Inside a robot joint, one part must hold the motor in line with its reducer within 0.02 mm. Datum: the reducer's fixed face, z positive toward the motor.

- Reducer: Ø70 bore to pilot in; twelve M3 screws pass through on an 84 mm circle from 15°. Two more M3, at 90° and 240°, hold it to this part on the bench. Grease stays on its side.
- Joint casing: a Ø90 recess ends at z = 4; a Ø78 bore goes on from there.
- Front bearing: Ø37 × 7, from z = −5.5, held against 107 N either way.
- Stator: Ø69.94 × 22, from z = 9.5, bonded; windings reach 4 mm beyond each end.
- Rear plate: meets the rim at z = 43 with a Ø70.01 pilot, 2 deep. Six M2 screws at radius 37: 30°, 90°, 150°, 210°, 270°, 340°.
- Joint torque of 107 N m passes from reducer to casing.
- 1,200 a year.

Alignment decides the process: turned 6061-T6, with bearing and stator seats both open to the rear so that one clamping bores them. The metal also leads the stator's heat to the casing.

A 4 mm flange is clamped between reducer and casing. Each of the twelve screws carries 107 / (12 × 0.042) = 210 N. In front, a Ø69.99 pilot enters the reducer with 0.01 mm of play.

The bearing sits in a short nose between a 1.5 mm shoulder and a retaining ring in a Ø38 groove, so the thrust does not depend on a press fit.

The stator's bore is Ø70, which leaves 0.03 mm a side for adhesive, and a 1 mm step sets its depth. The barrel's wall is 4 mm. An M2 thread at radius 37 keeps 1 mm of metal on either side; a larger screw would not.

An O-ring groove, Ø72 to Ø76, lies inside the screw circle.

CAD program (CadQuery, mm):

```python
"""Large motor housing. z points toward the motor, as in the brief, but the brief's datum, the reducer's fixed face, lies at z = -27 here."""

import math

import cadquery as cq

PITCH = {2: 0.4}
LEAD_IN, EDGE = 0.5, 0.3
SLIP = 0.04
BEARING_PRESS = 0.01
PILOT = 0.01  # on the diameter: the reducer's pilot and the floating bearing rings, which keep the wave generator within 0.02 of the reducer's axis

# The large joint: z along its axis toward the cap, x along the side port, the origin where the two cross.
nose = 58
joint_top = 66
reducer_d, reducer = 90, 29
brim_bore = 70
screw_count = 12
flange = 4
stator_d = 70
bearing = (6805, 25, 28.8, 37, 7)  # number, bore, over the inner ring, outside, width

WINDING = 4
PLATE = 4
REAR_ROOM = 46
PLATE_SCREW_ANGLES = (30, 90, 150, 210, 270, 340)
PLATE_TAP = 5
PLATE_DRILL = 6.5
GROOVE_LAND = 1.7
O_RING_GROOVES = {1.5: (2, 1.15)}  # by cord: width and depth, for a squeeze of a quarter and a fill of three quarters
RETAINER = 0.8
GROOVE = 0.5
GROOVE_WIDTH = 0.9

spline_z = 2 - nose
brim_z = spline_z + reducer
floor_z = brim_z + flange
stack_z = floor_z + 1.5 + WINDING
plate_z = joint_top - REAR_ROOM
bore_ring_z = floor_z - GROOVE_LAND - RETAINER
front_bearing_z = bore_ring_z - bearing[4]
fixed_circle = reducer_d - 6
brim_o_ring = (fixed_circle - 11, 1.5)  # bore and cord
motor_d = stator_d + 8


def ring(bore, outside, z, height):
    return cq.Workplane("XY", origin=(0, 0, z)).circle(outside / 2).circle(bore / 2).extrude(height)


def sink(places, z, d, depth):
    """Flat-bottomed holes from z downward."""
    return cq.Workplane("XY", origin=(0, 0, z)).pushPoints(places).circle(d / 2).extrude(-depth)


def polar(r, angle):
    return r * math.cos(math.radians(angle)), r * math.sin(math.radians(angle))


def o_ring_groove(bore, cord):
    """Inner and outer diameter, and depth, of a groove in a face; the grease presses the ring against its outer wall."""
    width, depth = O_RING_GROOVES[cord]
    return bore + 2 * cord - 2 * width, bore + 2 * cord, depth


fixed_screws = [polar(fixed_circle / 2, (180 + 360 * k) / screw_count) for k in range(screw_count)]
# Two screws that hold the reducer on the motor on the bench; their tips enter the joint casing in one position only.
module_screws = [polar(fixed_circle / 2, a) for a in (90, 270 - 360 / screw_count)]
plate_screws = [polar(stator_d / 2 + 2, a) for a in PLATE_SCREW_ANGLES]

seat, stator, r = (bearing[3] - BEARING_PRESS) / 2, stator_d / 2, (motor_d - SLIP) / 2
front, top, pilot, flange_r = front_bearing_z - 1.5, plate_z - PLATE, (brim_bore - PILOT) / 2, reducer_d / 2 - 0.1
motor_housing_section = cq.Workplane("XZ").polyline([
    (seat - 1.5, front),
    (seat + 2.5 - LEAD_IN, front), (seat + 2.5, front + LEAD_IN),
    (seat + 2.5, brim_z - 1.5),
    (pilot - EDGE, brim_z - 1.5), (pilot, brim_z - 1.5 + EDGE),
    (pilot, brim_z),
    (flange_r, brim_z),
    (flange_r, floor_z - LEAD_IN), (flange_r - LEAD_IN, floor_z),
    (r, floor_z),
    (r, top - EDGE), (r - EDGE, top),
    (stator + EDGE, top), (stator, top - EDGE),
    (stator, stack_z),
    (stator - 1, stack_z),
    (stator - 1, floor_z),
    (seat + LEAD_IN, floor_z), (seat, floor_z - LEAD_IN),
    (seat, front_bearing_z),
    (seat - 1.5, front_bearing_z),
]).close()

groove_d, groove_z = bearing[3] + 2 * GROOVE, bore_ring_z + RETAINER - GROOVE_WIDTH  # diameter and lower wall
inner, outer, depth = o_ring_groove(*brim_o_ring)

result = (
    motor_housing_section.revolve(360, (0, 0, 0), (0, 1, 0))
    .cut(ring(bearing[1], groove_d, groove_z, GROOVE_WIDTH))
    .cut(ring(inner, outer, brim_z, depth))
    .cut(sink(fixed_screws, floor_z, 3.2, flange))
    .cut(sink(module_screws, floor_z, 3, flange))
    .cut(sink(plate_screws, top, 2, PLATE_TAP))
    .cut(sink(plate_screws, top, 2 - PITCH[2], PLATE_DRILL))
)
```
